Please design the left front leg of a stacking dining chair, 800 a year. Take as datum the point under the seat where the leg lines cross, 409 mm above the floor.

- A round tube, 20 mm across, runs level through the datum. Your leg joins its side and leaves at right angles to it, forward and left at 45 degrees.
- The round seat, 420 mm across, is centred 8 mm behind the datum. It rests on your leg, 10 mm above the datum.
- A 4 mm seat bracket joins the leg's flank 165 mm out, flush with its top.
- The foot touches the floor 220 mm left of the datum and 189 mm ahead. It is a bought glide with a 20 mm shoulder and a 15 mm stem for a 16 mm bore. The floor lies 7 mm beyond the shoulder, along the leg.

At proof load the floor pushes up with 400 N. Another chair's seat must fit between the legs. Rooms are dry, but floors are mopped.

The seat needs a level support and the foot stands outside its rim, so the leg is one tube with a single bend. A 20 x 2 tube gives the glide its 16 mm bore and puts the leg's top at the seat's height.

The foot lies 289 mm out along the arm, so 400 N gives 400 × 289 / 464 = 249 MPa at the joint. S235 would yield; S355 holds.

The knee is 250 mm from the datum. With a bend radius of 40 mm the curve starts about 214 mm out, 9 mm beyond the seat's rim, so the seat lies on straight tube. From there the leg slopes 6.5 degrees outward, with nothing on its inner side to catch a seat below.

The inner end is coped to the 20 mm tube for welding all round. It stops 5 mm short of that tube's axis, which leaves the cope's ears blunt instead of sharp. The tube is sawn, CNC bent and coped, then powder coated after welding.

The model, in FreeCAD:

```python
"""Front leg."""

from math import cos, radians, sin, tan

import FreeCAD as App
import Part
from FreeCAD import Vector

TUBE_D = 20
LEG_WALL = 2
BEND_R = 40
FRAME_Z = 409  # floor to the axes of the level tubes
ARM, ARM_ANGLE = 250, 45  # crossing to each knee; the rear knees pass the rim of the seat below in a stack
FRONT_FOOT, REAR_FOOT = (220, -189), (225, 297)  # from the crossing
COPE_SHORT = 5  # a coped tube stops short of its mate's axis, so that its ears are blunt
SOLE_R, SOLE_H = 12, 7


def arm(side, end):
    """The direction of a leg's level arm; side 1 is right, end 1 is rear."""
    return Vector(side * cos(radians(ARM_ANGLE)), end * sin(radians(ARM_ANGLE)), 0)


def leg_line(side, end):
    """A leg's knee and the end of its tube, from the crossing; the glide's dome touches the floor."""
    knee = arm(side, end) * ARM
    x, y = REAR_FOOT if end > 0 else FRONT_FOOT
    dome = Vector(side * x, y, SOLE_R - FRAME_Z)
    return [knee, dome + (dome - knee).normalize() * (SOLE_R - SOLE_H)]


FRONT_LEG_PATH = [arm(-1, -1) * COPE_SHORT, *leg_line(-1, -1)]
cope = arm(1, -1)

# The tube's axis: two straights joined by the bend at the knee
start, knee, foot = FRONT_LEG_PATH
along_arm = (knee - start).normalize()
along_leg = (foot - knee).normalize()
half_turn = along_arm.getAngle(along_leg) / 2
setback = BEND_R * tan(half_turn)
bend_start = knee - along_arm * setback
bend_mid = knee + (along_leg - along_arm).normalize() * (BEND_R / cos(half_turn) - BEND_R)
bend_end = knee + along_leg * setback

path = Part.Wire(
    [
        Part.LineSegment(start, bend_start).toShape(),
        Part.Arc(bend_start, bend_mid, bend_end).toShape(),
        Part.LineSegment(bend_end, foot).toShape(),
    ]
)


def sweep_circle(radius):
    """A solid rod of the given radius along the tube's axis."""
    profile = Part.Wire([Part.makeCircle(radius, start, along_arm)])
    return path.makePipeShell([profile], True, False)


tube = sweep_circle(TUBE_D / 2).cut(sweep_circle(TUBE_D / 2 - LEG_WALL))

mate = Part.makeCylinder(TUBE_D / 2, 4 * TUBE_D, Vector(0, 0, -2 * TUBE_D))
mate.Placement = App.Placement(Vector(0, 0, 0), App.Rotation(Vector(0, 0, 1), cope))

result = tube.cut(mate)
Part.show(result)
```
